Users of a compliant deburring spindle must see from outside which spring grade is fitted. A coloured ring between nose cone and body shows it. Datum: the front face of the nose cone's flange, distances rearward.

- Nose cone: flange 40.2 mm across and 1.5 mm thick, with an M38 thread behind it.
- Body: front end at 4.5 mm, a 41.9 mm spigot from there to 12.5 mm, then a 46 mm shoulder.
- The nose cone must tighten against the bearings inside, so the ring may never be clamped hard between cone and body. It must not rattle either.
- The outline should lead from the cone up to the body without passing 46 mm.
- Chips, dust and handling; the colour must last.
- Quantity: 300 a year, in several colours.

The ring must be held yet carry no clamping force. It is 12.2 mm long and ends 0.3 mm short of the body's shoulder, so the nose always reaches the bearings first.

Inside, a 40.4 mm recess swallows the flange, and a 1.8 mm lip bored to 38.4 mm catches behind it. Between that lip and the body's end is a 1.2 mm gap for a 1.5 mm O-ring. Squeezed by a fifth, it pushes the ring forward against the flange and stops any rattle. A 42 mm bore centres the ring on the body's spigot.

Aluminium 6061 takes a dyed anodised finish, so the colour is part of the surface; yellow marks the soft grade. The ring is turned from tube. Its outside tapers from 46 to 42 mm over the front 6.5 mm, leaving 0.8 mm of wall at the front edge, enough for a part that carries only the O-ring's push.

The part in FreeCAD (millimetres):

```python
"""Colour ring."""

import FreeCAD as App
import Part
from FreeCAD import Vector

HOLDER_D = 46
EDGE = 0.3
NOSE_FLANGE_D = 40.2
NOSE_FLANGE_L = 1.5
BODY_THREAD_D = 38  # M38 x 0.75 at both ends of the body
RING_L, RING_TAPER_L, RING_TIP_D, RING_SEAM = 12.5, 6.5, 42, 0.3
RING_SEAT_D = 42
RING_SEAT_L = 8
RING_CORD_GAP = 1.2
ring_floor = RING_L - RING_SEAT_L - RING_CORD_GAP
RING_OUTSIDE = [(RING_TIP_D, 0), (HOLDER_D, RING_TAPER_L), (HOLDER_D, RING_L - RING_SEAM, 0.2)]
RING_BORE = [
    (NOSE_FLANGE_D + 0.2, 0), (NOSE_FLANGE_D + 0.2, NOSE_FLANGE_L), (BODY_THREAD_D + 0.4, NOSE_FLANGE_L), (BODY_THREAD_D + 0.4, ring_floor),
    (RING_SEAT_D, ring_floor), (RING_SEAT_D, RING_L - RING_SEAM, EDGE)]


def half_section(outside, bore):
    """Half of a turned piece's section, with its corners broken."""
    corners = outside + bore[::-1]
    points = [Vector(d / 2, 0, z) for d, z, *_ in corners]
    profile = []
    for i, (d, z, *size) in enumerate(corners):
        point = points[i]
        if size:
            for neighbour in (points[i - 1], points[(i + 1) % len(points)]):
                profile.append(point + (neighbour - point).normalize() * size[0])
        else:
            profile.append(point)
    return Part.Face(Part.makePolygon(profile + [profile[0]]))


ring = half_section(RING_OUTSIDE, RING_BORE).revolve(Vector(0, 0, 0), Vector(0, 0, 1), 360)

result = ring
Part.show(result)
```
